For a mini servo's motor we need the pinion on its shaft. The shaft is 1.0 mm, plain, and ends 2.5 mm above the motor's front face; a fixed nose takes up the first 0.7. The motor makes 15,000 rpm and 2.7 mN m at stall.

The pinion drives an acetal wheel of 20 teeth, module 0.3, 20°, no shift, tips 6.6 across, face from 0.95 to 2.05 above the motor's face, 4.2 mm away. The ratio is 2.86:1. The wheel is pressed on its own hub and grows by about 0.02 mm in radius.

The wheel is dropped into mesh from above, and a larger one passes over the shaft at 3.15. We cut nothing finer than module 0.3, and need 200,000 a year.

Seven teeth follow from the ratio, and at module 0.3 they leave little metal round a 1 mm shaft. A shift of +0.45 lifts the root to 1.62 across, so 0.32 mm remains outside the bore. It also reduces the undercut of so small a count.

More shift would fill the 4.2 centres better, but the wheel grows. As it is, its tips clear the pinion's root by 0.07 after pressing. The pinion's own tips are 2.9 across.

Brass suits the job: it hobs quickly, and the acetal wheel is a soft partner. The bore is 0.985, a press of 0.015 that carries 2.7 mN m without a flat or glue.

The pinion is 1.4 long and sits from 0.9 to 2.3 above the motor's face, so it covers the wheel's whole face and clears the nose. A 0.2 chamfer on its upper tips leads the wheel in.

The model, in build123d:

```python
"""Motor pinion. z = 0 is its lower end, 0.9 above the motor's front face."""

import math
from collections import namedtuple
from build123d import *

module, pressure_angle = 0.3, 20  # the first meshes would take 0.2 to 0.25
backlash, close_backlash = 0.02, 0.01  # each tooth is that much thinner; this pinion takes the smaller figure
Gear = namedtuple("Gear", "teeth shift addendum thin", defaults=[backlash])
motor_pinion = Gear(7, 0.45, 0.88, close_backlash)


def tip_d(gear):
    return module * (gear.teeth + 2 * gear.addendum + 2 * gear.shift)


def root_d(gear):
    return module * (gear.teeth - 2.5 + 2 * gear.shift)


mesh_chamfer = 0.2  # on the pinions' upper ends, where the next wheel slides in
motor_pinion_l = 1.4
motor_pinion_bore = 0.985


def level(z):
    return Plane.XY.offset(z)


def tooth_points(gear, top=None):
    """Radius and half angle along an involute flank: at the root, where the involute starts, half way up and at the tip."""
    alpha, pitch_r = math.radians(pressure_angle), module * gear.teeth / 2
    base_r, root_r, tip_r = pitch_r * math.cos(alpha), root_d(gear) / 2, (top or tip_d(gear)) / 2
    thick = module * (math.pi / 2 + 2 * gear.shift * math.tan(alpha)) - gear.thin

    def half_angle(r):
        at = math.acos(base_r / max(r, base_r))
        return math.degrees(thick / (2 * pitch_r) + math.tan(alpha) - alpha - math.tan(at) + at)

    start_r = max(base_r, root_r) if base_r > root_r + 0.02 else root_r
    return [(r, half_angle(r)) for r in (root_r, start_r, (start_r + tip_r) / 2, tip_r)]


def polar(r, angle):
    return (r * math.cos(math.radians(angle)), r * math.sin(math.radians(angle)))


def gear_outline(gear, z=0.0, round_root=False):
    """Involute teeth, the first one on +x. A round root is one arc from flank to flank."""
    root, start, middle, tip = tooth_points(gear)
    pitch, foot = 360 / gear.teeth, start if round_root else root
    with BuildSketch(level(z)) as outline:
        with BuildLine():
            for k in range(gear.teeth):
                for side in (-1, 1):
                    at = [polar(r, k * pitch + side * half) for r, half in (foot, start, middle, tip)]
                    if start != foot:
                        Line(at[0], at[1])
                    ThreePointArc(*at[1:])
                ThreePointArc(*(polar(tip[0], k * pitch + side * tip[1]) for side in (-1, 0, 1)))
                ThreePointArc(*(polar(r, k * pitch + a) for r, a in (foot, (root[0], pitch / 2), (foot[0], pitch - foot[1]))))
        make_face()
    return outline.sketch


def tip_chamfer(gear, top):
    """The ring that is turned off a pinion's upper end."""
    outer_r, inner_r = tip_d(gear) / 2 + mesh_chamfer, tip_d(gear) / 2 - mesh_chamfer
    with BuildPart() as ring:
        with BuildSketch(Plane.XZ):
            Polygon((inner_r, top), (outer_r, top - 2 * mesh_chamfer), (outer_r, top), align=None)
        revolve(axis=Axis.Z)
    return ring.part


with BuildPart() as pinion:
    extrude(gear_outline(motor_pinion), amount=motor_pinion_l)
    add(tip_chamfer(motor_pinion, motor_pinion_l), mode=Mode.SUBTRACT)
    Hole(motor_pinion_bore / 2)

result = pinion.part
```
